Four finger units, a thumb bracket and a circuit board stand on this frame inside a prosthetic palm, and it passes their loads to the wrist: 32 N on every fingertip, 153 mm out, and a 500 N push. From the wrist centre (x to the fingers, y to the little finger, z out of the back), the 9 mm wide finger feet stand at z −9.5, −9.5, −12.5 and −15.5, turned −5, −2, 1.5 and 5.5°, each on two M2 screws 8.5 mm apart with the rear ones at (42.7, −22.8), (44.0, −7.5), (41.5, 7.4) and (40.7, 21.9). Gears reach z −9.7, the ring finger's −12.7 and the little finger's −15.7, between x 22 and 30; M3 screws enter from the wrist at x 2.5, y/z ±6.3/−6.5, −3/−14 and 6.3/−14, the bracket's two at (14, −10.3) and (35.5, −10.3), M2 board posts at (8, ±12) and (40, 0). The covers' M2 screw passes through at (64, 0). 200 a year.

The frame carries 128 N × 150 mm ≈ 19 N m at its root, in little height. I mill it from 7075-T6 and anodise it; 200 a year pays for no forging die.

- **Seats:** each finger foot sits in a 9.1 mm channel, at least 1.5 mm deep, which sets its angle, so the screws only clamp. The deck under the screws is 2.7 mm. Behind its foot the little finger's unit is still 9 mm wide and hangs to z −13.3, below the top of the channel's wall at z −11. A rounded rear corner placed as in the other channels would foul it by 0.2 mm, so this channel runs 1 mm farther back, out through the frame's edge.
- **Gear bays:** they clear the gears by 0.3 mm and would leave a thin plate just where bending is high. A keel therefore runs beneath them, down to z −18.2.
- **Root:** it rises to z −3, which spreads the wrist screws over two rows. The worst screw sees about 800 N, or 160 MPa in an M3. Threads are 6.5 mm deep.
- **Thumb side:** the underside is cut back to z −12.2, so the bracket bears flat and against the keel's wall.

Stress at the notches beside the bays needs a load test.

CAD program (build123d, mm):

```python
"""Chassis."""

import math
from build123d import *

def sin(degrees):
    return math.sin(math.radians(degrees))


def cos(degrees):
    return math.cos(math.radians(degrees))


def polar(radius, degrees):
    return radius * cos(degrees), radius * sin(degrees)


COARSE = {1.6: 0.35, 2: 0.4, 2.5: 0.45, 3: 0.5}  # ISO metric pitches
KNUCKLES = [(85, -26.5, 5), (86.5, -9, 5), (84, 8.5, 2), (83, 26, -1)]
FAN = [-5, -2, 1.5, 5.5]
KNUCKLE_W = 9
FOOT_Z = -14.5
FOOT_SCREWS = (-42.5, -34)
BRACKET_EDGE = -6.4
BRACKET_SCREWS = [(14, -10.3), (35.5, -10.3)]
COVER_SCREW = (64, 0)
CHASSIS_TOP, DECK, ROOT_TOP, ROOT_END, BAY_FROM, BAY_TO, RIB_FROM = -8, 2.7, -3, 11, 20.5, 30, 36.5
CHASSIS = [(2.5, -15.5, 0), (19, -16, 0), (38.2, -18.1, -2.1), (40.3, -25.6, 0), (51.1, -23.5, 2.8), (60.1, -6.3, -3.1), (*COVER_SCREW, 3.2), (60.1, 6.3, -3.1),
           (49, 24, 3), (40, 23.1, 3), (33.4, 16.1, -3.1), (15, 16.1, -3.1), (ROOT_END, 15.5, 0), (2.5, 15.5, 0)]
ROOT = [(2.5, -9, 0), (ROOT_END, -9, 0), (ROOT_END, 9, 0), (2.5, 9, 0)]
GEAR_BAY = [(BAY_FROM, -30, 0), (BAY_TO, -30, 0), (BAY_TO, 35, 0), (BAY_FROM, 35, 0)]
RING_BAY = [(BAY_FROM + 2.1, 3, 2.1), (BAY_TO - 2.1, 3, 2.1), (BAY_TO, 35, 0), (BAY_FROM, 35, 0)]
RING_STEP = [(BAY_FROM, 1.9, 0), (RIB_FROM, 4, 2.1), (RIB_FROM + 2.1, 7, 0), (70, 7, 0), (70, 35, 0), (BAY_FROM, 35, 0)]
LITTLE_STEP = [(30, 22, 0), (70, 22, 0), (70, 35, 0), (30, 35, 0)]
SEAT_HALF = (KNUCKLE_W + 0.1) / 2
SEAT = [(-46, 2.1 - SEAT_HALF, 2.1), (-8, -SEAT_HALF, 0), (-8, SEAT_HALF, 0), (-46, SEAT_HALF - 2.1, 2.1)]
SEAT_BACK = [0, 0, 0, 1]  # the little finger's knuckle hangs into its channel behind the foot, so the rounded corner lies farther back
UNDER_RING = [(28, -9, 0), (70, -9, 0), (70, 13, 0), (52, 6, 0), (42.2, -3, 6.1)]  # the keel runs out toward the little finger
UNDER_WING = [(0, -35, 0), (70, -35, 0), (70, BRACKET_EDGE, 0), (0, BRACKET_EDGE, 0)]  # the thumb bracket lies against its wall
UNDER_ROOT = [(0, 12, 0), (16, 14, 0), (16, 20, 0), (0, 20, 0)]
CHASSIS_SCREWS, ROOT_THREAD = [(-6.3, -6.5), (6.3, -6.5), (-3, -14), (6.3, -14)], 6.5
POSTS = [(8, -12), (8, 12), (40, 0)]
PLATE_TO = 2.5
MOUNTS = [Pos(knuckle) * Rot(0, 0, fan) for knuckle, fan in zip(KNUCKLES, FAN)]
X = Vector(1, 0, 0)
Z = Vector(0, 0, 1)


def at(frame, x=0, y=0, z=0):
    """A point of a frame, seen from outside it."""
    return tuple((frame * Pos(x, y, z)).position)


WING_Z = KNUCKLES[0][2] + FOOT_Z - DECK


def profile(circles):
    """The face inside a string drawn round the circles."""
    tangents = []
    for (u0, v0, r0), (u1, v1, r1) in zip(circles, circles[1:] + circles[:1]):
        turn = math.degrees(math.atan2(v1 - v0, u1 - u0) - math.acos((r0 - r1) / math.hypot(u1 - u0, v1 - v0)))
        out = Vector(polar(1, turn))
        tangents.append((Vector(u0, v0) + out * r0, Vector(u1, v1) + out * r1))
    edges = []
    for (a, b), (c, _) in zip(tangents, tangents[1:] + tangents[:1]):
        edges.append(Edge.make_line(a, b))
        if (c - b).length > 1e-6:
            edges.append(Edge.make_tangent_arc(b, b - a, c))
    return Face(Wire(edges))


def upright(face, z0, z1):
    return Solid.extrude(Pos(0, 0, z0) * face, Z * (z1 - z0))


def rod(start, direction, diameter, length):
    return Solid.make_cylinder(diameter / 2, length, Plane(start, z_dir=direction))


def cut(*solids):
    add(list(solids), mode=Mode.SUBTRACT)


def hole(start, direction, diameter, depth):
    cut(rod(start, direction, diameter, depth))


def tapped(start, direction, diameter, pitch, depth):
    """A blind thread with the drilled hole beyond it."""
    hole(start, direction, diameter, depth)
    hole(start, direction, diameter - pitch, depth + 3 * pitch)


def countersunk(start, direction, screw, depth):
    """Clearance hole and seat of an ISO 10642 screw."""
    hole(start, direction, 1.1 * screw, depth)
    cut(Solid.make_cone(1.12 * screw, screw / 2, 0.62 * screw, Plane(start, z_dir=direction)))


seats = [knuckle[2] + FOOT_Z for knuckle in KNUCKLES]
with BuildPart() as chassis:
    add([upright(profile(CHASSIS), seats[3] - DECK, CHASSIS_TOP), upright(profile(ROOT), CHASSIS_TOP, ROOT_TOP)])
    cut(upright(profile(GEAR_BAY), seats[1] - 0.5, 0), upright(profile(RING_BAY), seats[2] - 0.5, 0))
    cut(upright(profile(RING_STEP), seats[2] + 1.5, 0), upright(profile(LITTLE_STEP), seats[3] + 1.5, 0))
    for mount, back in zip(MOUNTS, SEAT_BACK):  # a channel sets each knuckle to its fan angle
        cut(mount * Pos(-back, 0, 0) * upright(profile(SEAT), FOOT_Z, 0))
    cut(upright(profile(UNDER_RING), -30, seats[2] - DECK), upright(profile(UNDER_ROOT), -30, seats[2] - DECK), upright(profile(UNDER_WING), -30, WING_Z))
    for mount in MOUNTS:
        for x in FOOT_SCREWS:
            countersunk(at(mount, x, 0, FOOT_Z - DECK), Z, 2, DECK)
            hole(at(mount, x, 0, FOOT_Z - DECK), -Z, 5.1, 8)
    for y, z in CHASSIS_SCREWS:
        tapped((PLATE_TO, y, z), X, 3, COARSE[3], ROOT_THREAD)
    for places, diameter in ((POSTS, 2), (BRACKET_SCREWS, 3), ([COVER_SCREW], 2.4)):
        for x, y in places:
            hole((x, y, CHASSIS_TOP), -Z, diameter, 12)

result = chassis.part
```
